We need a rail that closes the rear of a robot's drive base: two per base, one above the other with centres 38.1 mm apart, 1,000 a year. Each spans the 203.2 mm between two side walls.

A moulded plug, 9.3 mm square with crush ribs 9.6 mm across, is pushed 50.8 mm into each end. A 10-32 screw through the wall threads into it along the rail's axis. Two more 10-32 screws cross the rail horizontally into each plug, 31.75 and 44.45 mm from the wall, and hold plates that join the two rails. Those plates are 50.8 mm tall, and the pair of rails shouldn't stand above or below them.

Teams will hang brackets on the rails, above and behind, using a 12.7 mm hole grid. Allow 100 N in the middle of one rail. Indoor use.

Two rails 38.1 apart within a 50.8 height can each be 12.7 tall, and 12.7 square tube with a 1.59 wall has a 9.53 bore. That passes the 9.3 plug and bites on its 9.6 ribs. It is a stock size, so the part is sawn to 203.2 and drilled, with no tooling.

Sixteen 5.1 holes at 12.7 pitch go through in both directions, the first 6.35 from the end. This puts holes at 31.75 and 44.45 for the plate screws, gives teams their grid on all four faces, and makes the tube the same either way up. Once the plugs are in, teams can bolt through only the eight holes in the middle, 57.15 to 146.05 from either wall; the plugs block the four at each end.

With 100 N in the middle, bending is 100 × 203 / 4 = 5.1 N m. The section through a hole has about 149 mm³ left, so the stress is 34 MPa, far below what 6061-T6 will take.

CAD program (FreeCAD, mm):

```python
"""Brace tube, along X with its middle at the origin; the side walls are at x = -101.6 and 101.6."""

import FreeCAD as App
import Part
from FreeCAD import Vector

INCH = 25.4
GRID = INCH / 2
WALL = INCH / 16
CROSS_LENGTH = 8 * INCH
HOLE_D = 5.1
TUBE = INCH / 2

inner = TUBE - 2 * WALL
tube = Part.makeBox(CROSS_LENGTH, TUBE, TUBE, Vector(-CROSS_LENGTH / 2, -TUBE / 2, -TUBE / 2))
tube = tube.cut(Part.makeBox(CROSS_LENGTH, inner, inner, Vector(-CROSS_LENGTH / 2, -inner / 2, -inner / 2)))

count = round(CROSS_LENGTH / GRID)
for direction in (Vector(0, 0, 1), Vector(0, 1, 0)):
    holes = []
    for i in range(count):
        x = (i - (count - 1) / 2) * GRID
        start = Vector(x, 0, 0) - direction * TUBE
        holes.append(Part.makeCylinder(HOLE_D / 2, 2 * TUBE, start, direction))
    tube = tube.cut(holes)

result = tube
Part.show(result)
```
